Job: hold the inner end of a track idler's axle on a cleaning robot, and let a screw pull it back to tighten the belt. 400 a year.

Datum: the axle's nominal axis and the bay wall that the part slides on.

- Axle: 15 mm; a 20 mm collar starts 12.7 from the wall.
- Guides on the wall: 6 thick, 26.6 apart, open at the rear, closed 28 ahead of the axis.
- Movement: 15 forward while the belt is fitted; in use from 3 forward to 7.5 back.
- An M5 screw comes from behind, level with the axle and 6 off the wall. It doesn't move along its length. Its thread runs from 39 to 17 behind the axis.
- It works in a standard self-locking nut, 8 across flats and 6.2 high. With the track on, no spanner reaches that nut.

Loads: 200 N of screw pull, about 155 N upright. Wet and gritty.

The nut has to be held by the part itself. A block of 6061-T6, 12 thick and 26 wide, slides between the guides with 0.6 play and carries the axle in a 15.1 bore. Its tail reaches 35 behind the axis and has a window 8.2 wide, cut right through, that takes the 8 mm nut by its flats. A key on the screw from behind is then enough.

The window's rear face, where the nut pulls, is 27 behind the axis. The nut then stays fully on the thread from 3.8 forward to 12 back, more than the use needs. The screw hole and the corner reliefs leave the nut about 6.4 mm² of contact, so 200 N is about 31 MPa there, against the alloy's yield of 240.

Small 3 mm reliefs clear the window's rear corners, so the nut seats flat although the cutter is round. The 5.5 screw hole runs on to the axle's bore. At 7.5 back the screw's tip is still 2 mm short of that bore.

The whole shape is milled from plate, with the screw hole drilled from the end.

CAD program (FreeCAD, mm):

```python
"""Inner slide."""

import FreeCAD as App
import Part
from FreeCAD import Vector

SIDES = (1, -1)  # either side of the screw
X = Vector(1, 0, 0)
CLEAR = {3: 3.4, 4: 4.5, 5: 5.5, 6: 6.6, 8: 9}
SHAFT_D = 15
HOUSING_T = 12
SLIDE_BORE = SHAFT_D + 0.1
SLIDE_W = 26
TENSION_T = 3
TENSION_REAR = 30
INNER_SLIDE_TAIL = 35
TENSION_SEAT = TENSION_T - TENSION_REAR  # where the lock nut bears, from the axle's axis: it stays on the screw's 22 of thread over the whole take-up
CAGE_L, CAGE_W, CAGE_R, CAGE_RELIEF_D, CAGE_RELIEF_IN = 9, 8.2, 2, 3, 0.7  # the inner slide's window keeps its nut from turning


def rounded_box(x0, length, width, height, radius):
    box = Part.makeBox(length, width, height, Vector(x0, -width / 2, 0))
    return box.makeFillet(radius, [e for e in box.Edges if e.BoundBox.ZLength > height / 2])


def rims(part, *places):
    """The circles about the z axis, each given as (diameter, z)."""
    return [e for e in part.Edges if isinstance(e.Curve, Part.Circle) for d, z in places
            if abs(2 * e.Curve.Radius - d) < 1e-3 and (e.Curve.Center - Vector(0, 0, z)).Length < 1e-3]


def inner_slide_outline():
    return rounded_box(-INNER_SLIDE_TAIL, INNER_SLIDE_TAIL + SLIDE_W / 2, SLIDE_W, HOUSING_T, 4)


def inner_slide_holes():
    return [Part.makeCylinder(CLEAR[5] / 2, INNER_SLIDE_TAIL - SLIDE_BORE / 2 + 1, Vector(-INNER_SLIDE_TAIL, 0, HOUSING_T / 2), X)]


def nut_cage():
    return rounded_box(TENSION_SEAT, CAGE_L, CAGE_W, HOUSING_T, CAGE_R)


def cage_reliefs():
    """They clear the corners of the nut's seat."""
    return [Part.makeCylinder(CAGE_RELIEF_D / 2, HOUSING_T, Vector(TENSION_SEAT + CAGE_RELIEF_IN, k * (CAGE_W / 2 - CAGE_RELIEF_IN), 0)) for k in SIDES]


block = inner_slide_outline()
block = block.cut(Part.makeCylinder(SLIDE_BORE / 2, HOUSING_T))
block = block.makeChamfer(0.5, rims(block, (SLIDE_BORE, HOUSING_T)))
block = block.cut(nut_cage())
for hole in cage_reliefs() + inner_slide_holes():
    block = block.cut(hole)

result = block.removeSplitter()
Part.show(result)
```
